The rover's arm needs a mount on the deck's front end. Datum: the middle of the front top edge; y runs back, z up.

The deck is 40 mm thick. Slots for M6 nuts run back along its top at x = ±20. A cover under the deck starts at y = 45.

The arm turns about a level axis at z = -20. Its base has a 70 mm flange with eight M3 screws on a 63 mm circle, the first at 22.5 degrees. The servo that turns it, 24.7 wide, has its face at y = 0 and lies in a bay of the deck, but its tail hangs down to z = -55. It has M2 threads at x = ±10, z = -31, and a 20 mm horn in front.

The arm's weight makes 1.7 N m at the front face, 5 on a bump, and the servo up to 3 N m about its axis. We make two a year.

The piece is a C round the deck's end, milled from one 6061 block, so the arm's load crosses no joint within it. Its mouth is 40.2, a slide fit.

The top jaw reaches 55 mm back and takes four M6 screws into the slots. On a bump the rear pair, 43.5 behind the edge, holds 5 / 0.0435 / 2 = 57 N each. The lower jaw is 30 long and backs this up against the deck's underside. A 24.9 notch in it passes the servo's tail.

The front plate is 5 mm thick, with a 21.5 hole for the horn, eight M3 threads for the flange and counterbored holes for the servo's M2 screws. The jaws are 15 thick, which sinks the M6 heads and gives the 70 mm flange its full height. Pockets from below in both jaws leave roofs of about 3 mm and take out the spare metal.

The model, in build123d:

```python
"""Arm bracket."""

import math
from collections import namedtuple
from build123d import *

DECK_H = 40
TOP_SLOTS = (20, 60, 100)  # to each side of the middle
CLAMP_W, CLAMP_L, CLAMP_JAW, CLAMP_T, CLAMP_FRONT = 70, 60, 30, 15, 5
CLAMP_MOUTH, CLAMP_NOTCH = DECK_H + 0.2, 24.9  # the notch in the lower jaw holds the servo's tail
CLAMP_POCKETS = [((-12, 12), (4, 52), 10.5, 0), *[(xs, (4, 27), 5.5, -DECK_H - CLAMP_T) for xs in ((-32, -15.5), (15.5, 32))]]  # under the jaws: x, y, corner radius, mouth
CLAMP_ROOF = 3  # over them
CLAMP_SCREWS = [(x, y) for x in (-TOP_SLOTS[0], TOP_SLOTS[0]) for y in (11.5, 43.5)]
ARM_Z = -DECK_H / 2
BASE_PCD = 63
SERVO_HOLES = [(x, y) for x in (-11, -31) for y in (-10, 10)]
HORN_D = 20
Y = Vector(0, 1, 0)
Z = Vector(0, 0, 1)
CUT = Mode.SUBTRACT
PITCH = {2: 0.4, 2.5: 0.45, 3: 0.5, 4: 0.7, 5: 0.8, 6: 1}


def polar(r, angle):
    return r * math.cos(math.radians(angle)), r * math.sin(math.radians(angle))


def ring_of(d, count, first=0):
    return [polar(d / 2, first + 360 * k / count) for k in range(count)]


Bore = namedtuple("Bore", "kind at way d deep lead through", defaults=(0, False))


def core_of(b):
    """Diameter and depth of the drilled hole under a thread."""
    return b.d - PITCH[b.d], b.deep + (0 if b.through else 2 * PITCH[b.d])


def block(xs, ys, zs, mode=Mode.ADD):
    with Locations((sum(xs) / 2, sum(ys) / 2, sum(zs) / 2)):
        Box(abs(xs[1] - xs[0]), abs(ys[1] - ys[0]), abs(zs[1] - zs[0]), mode=mode)


def rounded_box(xs, ys, radius):
    with BuildSketch() as sketch:
        with Locations((sum(xs) / 2, sum(ys) / 2)):
            RectangleRounded(xs[1] - xs[0], ys[1] - ys[0], radius)
    return sketch.sketch


def turned(outline, mode=Mode.ADD, at=Plane.XY):
    """Revolves (radius, z) points about z."""
    with BuildSketch(Plane(at.origin, x_dir=at.x_dir, z_dir=-at.y_dir)) as half:
        Polygon(*outline, align=None)
    revolve(half.sketch, Axis(at.origin, at.z_dir), mode=mode)


def drill(bores):
    for b in bores:
        r, point = b.d / 2, math.tan(math.radians(20))
        side = [(r + b.lead, 0), (r, b.lead)] if b.lead else [(r, 0)]
        if b.kind == "tap" and not b.through:
            core, deep = core_of(b)
            end = [(core / 2, b.deep), (core / 2, deep), (0, deep + point * core / 2)]
        else:
            end = [(0, b.deep + point * r * (b.kind == "drill" and not b.through))]
        turned([(0, 0), *side, (r, b.deep), *end], CUT, Plane(b.at, z_dir=b.way))


def through(d, at, way, deep, lead=0):
    return Bore("drill", at, way, d, deep, lead, True)


BASE_SCREWS = ring_of(BASE_PCD, 8, 22.5)
CLAMP_BORES = [*[b for x, y in CLAMP_SCREWS for b in (Bore("flat", (x, y, CLAMP_T), -Z, 11, 6.5), through(6.6, (x, y, CLAMP_T - 6.5), -Z, CLAMP_T - 6.5))],
               *[Bore("tap", (x, -CLAMP_FRONT, ARM_Z + z), Y, 3, CLAMP_FRONT, 0, True) if -DECK_H < ARM_Z + z < 0 else Bore("tap", (x, -CLAMP_FRONT, ARM_Z + z), Y, 3, CLAMP_FRONT + 1.5) for x, z in BASE_SCREWS],
               Bore("flat", (0, -CLAMP_FRONT, ARM_Z), Y, HORN_D + 1.5, CLAMP_FRONT, 0, True),
               *[b for z, x in SERVO_HOLES[:2] for b in (Bore("flat", (x, -CLAMP_FRONT, ARM_Z + z), Y, 4.2, 2.2), through(2.3, (x, 2.2 - CLAMP_FRONT, ARM_Z + z), Y, CLAMP_FRONT - 2.2))]]
bores = CLAMP_BORES

sides, low = (-CLAMP_W / 2, CLAMP_W / 2), -DECK_H - CLAMP_T
with BuildPart() as bracket:
    block(sides, (-CLAMP_FRONT, CLAMP_L - CLAMP_FRONT), (0, CLAMP_T))
    block(sides, (-CLAMP_FRONT, 0), (low, 0))
    block(sides, (0, CLAMP_JAW), (low, -CLAMP_MOUTH))
    block((-CLAMP_NOTCH / 2, CLAMP_NOTCH / 2), (0, CLAMP_JAW), (low, -DECK_H), CUT)
    for *shape, mouth in CLAMP_POCKETS:
        with BuildSketch(Plane.XY.offset(mouth)):
            add(rounded_box(*shape))
        extrude(amount=CLAMP_T - CLAMP_ROOF, mode=CUT)
    drill(bores)

result = bracket.part
```
